Between a worm gearbox and its motor, this piece carries a 3.3 kg IEC frame 56 motor with a B14 face: 50 × 2.5 mm spigot, four M5 threads on a 65 mm circle, and a 9 × 20 mm shaft. All distances run from the gearbox's gasketed face, 43.5 mm across. A bearing 28 mm outside lies in a 28 mm bore and ends 5 mm inside; it must be held against 490 N, or 1.2 kN in a stall. The 15 mm worm shaft ends 21.5 mm outside, with a bore 20 mm deep for the motor shaft, and runs in a 15 × 24 × 5 mm lip seal. Four M3 bolts on a 26 mm square arrive from the gearbox and reach 10.5 mm out. A 3 mm dowel, 18 mm off centre and midway between two of these bolts, stands out 3.5 mm. The motor must come off with the gearbox left shut. Yearly number: 1,500.

A wide flange on a slim neck would waste much of a turned bar, so this is an A356 gravity die casting, heat treated to T6 and turned on its fits.

The motor's face lies 24.5 mm out. That leaves 3 mm between it and the worm shaft's end and puts 17 mm of motor shaft in the bore.

The neck grows from 43.5 to 44.5 mm with 1.5° of draft and meets the 74 mm flange in a 2 mm radius. Beside it there is room for a spanner on four M5 hexagon heads behind the 6 mm plate. Undoing them frees the motor, while the M3 bolts, which end in threads tapped 12 mm deep in the neck, stay tight.

On the gearbox side a 27.96 mm spigot, 5 mm long, centres the piece and holds the bearing's outer ring. The same spigot is bored to 24 mm for the lip seal, so 3 of the seal's 5 mm lie within the spigot's length.

The model, in build123d:

```python
"""Motor adapter."""

from math import cos, radians, sin, tan
from build123d import *

GASKET_T = 0.5
FIT = 0.04  # play of a spigot: taken off this piece's own, added to the recess for the motor's
LEAD_IN = 0.5
CLEARANCE = {3: 3.4, 5: 5.5}
PITCH = {3: 0.5, 4: 0.7, 5: 0.8, 12: 1.75}
WORM_SHOULDER = 16  # from the worm's middle to the near side of its bearing
NEAR_BEARING = (15, 28, 7, 19.2)  # 6902
INPUT_SEAL = (15, 24, 5)
WORM_BARREL_D, WORM_BARREL_HALF = 43.5, 27.5
DRAFT = 1.5
DOWEL_HOLE, DOWEL_HOLE_L = 3.1, 4.5  # in the piece that a dowel clocks
ADAPTER_DOWEL = (0, 18)
TIE_PITCH = 26  # square of the four M3 bolts that end in this piece
WORM_FACE = WORM_BARREL_HALF + GASKET_T
NECK_L, NECK_BLEND, PLATE_T = 18.5, 2, 6
FLANGE_D = 74
B14_SPIGOT, B14_SPIGOT_L, B14_PCD = 50, 2.5, 65  # IEC 60072 face 56 B14, four M5
ADAPTER_BORE, SEAL_FLOOR = 20, 2  # the lip runs on the worm's hardened journal
TIE_TAP_L = 12
TIE_DRILL_L = 14.5
BOTTOM = (Align.CENTER, Align.CENTER, Align.MIN)
CUT = Mode.SUBTRACT


def polar(radius, angle):
    return radius * cos(radians(angle)), radius * sin(radians(angle))


def outline(corners):
    """The points of a turned half section, from corners (diameter, z) or (diameter, z, chamfer)."""
    spots = [Vector(c[0] / 2, c[1]) for c in corners]
    points = []
    for k, corner in enumerate(corners):
        if len(corner) == 2:
            points.append(spots[k])
        else:
            points += [spots[k] + (other - spots[k]).normalized() * corner[2] for other in (spots[k - 1], spots[(k + 1) % len(spots)])]
    return [(p.X, p.Y) for p in points]


def half_section(corners, plane=Plane.XZ):
    with BuildSketch(plane) as section:
        with BuildLine():
            Polyline(outline(corners), close=True)
        make_face()
    return section.sketch


def drilled(d, depth, tap=None, tap_depth=0):
    """A blind hole down from z = 0 with its drill point, and its thread at the major diameter."""
    mouth = [(tap, 0), (tap, -tap_depth), (d, -tap_depth)] if tap else [(d, 0)]
    with BuildPart() as hole:
        revolve(half_section([(0, 0), *mouth, (d, -depth), (0, -depth - d / 2 * tan(radians(20)))]), Axis.Z)
    return hole.part


def tapped(d, tap_depth, depth):
    return drilled(d - PITCH[d], depth, d, tap_depth)


def tie_spots():
    return [(i * TIE_PITCH / 2, j * TIE_PITCH / 2) for i, j in ((1, 1), (-1, 1), (-1, -1), (1, -1))]


def motor_screw_spots():
    return [polar(B14_PCD / 2, angle) for angle in range(45, 360, 90)]


def neck_d(z):
    return WORM_BARREL_D + 2 * z * tan(radians(DRAFT))


def adapter_section():
    spigot, seat, face = WORM_SHOULDER + NEAR_BEARING[2] - WORM_FACE, NEAR_BEARING[1] - FIT, NECK_L + PLATE_T
    neck, recess = neck_d(NECK_L), face - B14_SPIGOT_L - 0.5
    return [(INPUT_SEAL[1], spigot, LEAD_IN), (seat, spigot, LEAD_IN), (seat, 0), (WORM_BARREL_D, 0), (neck, NECK_L), (FLANGE_D, NECK_L, LEAD_IN), (FLANGE_D, face, 0.3),
            (B14_SPIGOT + FIT, face, LEAD_IN), (B14_SPIGOT + FIT, recess), (ADAPTER_BORE, recess), (ADAPTER_BORE, SEAL_FLOOR), (INPUT_SEAL[1], SEAL_FLOOR)]


with BuildPart() as adapter:
    revolve(half_section(adapter_section()), Axis.Z)
    fillet(adapter.edges().filter_by(GeomType.CIRCLE).filter_by_position(Axis.Z, NECK_L, NECK_L).sort_by(SortBy.RADIUS)[0], NECK_BLEND)
    with Locations((0, 0, NECK_L)), Locations(motor_screw_spots()):
        Cylinder(CLEARANCE[5] / 2, PLATE_T, align=BOTTOM, mode=CUT)
    with Locations(Rot(180, 0, 0)), Locations(tie_spots()):
        add(tapped(3, TIE_TAP_L, TIE_DRILL_L), mode=CUT)
    with Locations(Location(ADAPTER_DOWEL) * Rot(180, 0, 0)):
        add(drilled(DOWEL_HOLE, DOWEL_HOLE_L), mode=CUT)

result = adapter.part
```
